The open end of a gripper's 20 mm air cylinder has to be closed, and opened again at every seal change by a depot fitter with hand tools.

Count inward from the inner face of the retaining ring (DIN 472, 21 × 1), which holds the piece in. The housing's hole is 21 mm wide down to 1.25 mm, then narrows at 30° to a 20.5 mm seat. An air hole opens in that seat between 6.3 and 7.3 mm and must stay free. The piston's soft stop lands on the piece at 5.5 mm.

To let the ring spring into its groove, the piece must be able to move 0.3 mm further in, and no more than about that. An O-ring 18 × 1.5 is on the stock list. Air reaches 8 bar. Once the ring is out, the fitter needs something to pull on, without opening a leak. Plan on 5,000 a year.

At 8 bar the cap carries 0.8 × π/4 × 20.5² = 264 N into the ring. That is little for a disc 5.5 mm thick, so it is turned from 6061-T6 and anodised against wear and corrosion.

Its height puts the inner face where the piston's stop should land, and leaves 0.8 mm to the air hole. The body is 20.42 mm in diameter, with a groove of 18.1 mm root. In the 20.5 mm seat that leaves 1.2 mm for the 1.5 mm cord, a squeeze of 20%.

The outer end has a 20.92 mm flange, 1 mm high, running into a 30° cone. The cone meets the housing's own taper after about 0.3 mm of inward travel, so the cap gives the ring room and can't slide on into the bore.

For removal there is an M3 thread in the outer face. It is blind, with 1.2 mm of metal behind the 4.3 mm drilling, so it can't leak. Any M3 screw pulls the cap.

The model, in OpenSCAD:

```openscad
// End cap. Air and the piston press it on the retaining ring; inward, its cone meets the lead-in of its seat.

$fn = 96;
eps = 0.01;

M3 = [3, 0.5];
THREAD_MOUTH = 0.3;
EDGE = 0.3;
RECESS_D = 21;
CAP_SEAT = 20.5;
LEAD_ANGLE = 30;
CAP_H = 5.5;
CAP_FLANGE_H = 1;
CAP_D = CAP_SEAT - 0.08;
CAP_FLANGE_D = RECESS_D - 0.08;
CAP_GROOVE_D = 18.1;
CAP_GROOVE_W = 2;
CAP_GROOVE_Z = 2.4;
// blind M3, for the screw that pulls the cap out
CAP_THREAD = 3.5;
CAP_DRILL = 4.3;

// The tap drill of a thread.
function core(thread) = thread[0] - thread[1];

// The length of a lead-in that a seal passes.
function lead(step) = step / tan(LEAD_ANGLE);

// Drilled flat to depth, then tapped over length; opens at z = 0 and runs up.
module tapped_hole(thread, length, depth) {
    r = thread[0] / 2;
    c = core(thread) / 2;
    rotate_extrude()
        polygon([
            [0, -eps], [r + THREAD_MOUTH, -eps], [r + THREAD_MOUTH, 0],
            [r, THREAD_MOUTH], [r, length], [c, length], [c, depth], [0, depth]
        ]);
}

module cap_body() {
    r = CAP_D / 2;
    flange_r = CAP_FLANGE_D / 2;
    groove_r = CAP_GROOVE_D / 2;
    rotate_extrude()
        polygon([
            [0, 0],
            [flange_r, 0],
            [flange_r, CAP_FLANGE_H],
            [r, CAP_FLANGE_H + lead(flange_r - r)],
            [r, CAP_GROOVE_Z],
            [groove_r, CAP_GROOVE_Z],
            [groove_r, CAP_GROOVE_Z + CAP_GROOVE_W],
            [r, CAP_GROOVE_Z + CAP_GROOVE_W],
            [r, CAP_H - EDGE],
            [r - EDGE, CAP_H],
            [0, CAP_H]
        ]);
}

difference() {
    cap_body();
    tapped_hole(M3, CAP_THREAD, CAP_DRILL);
}
```
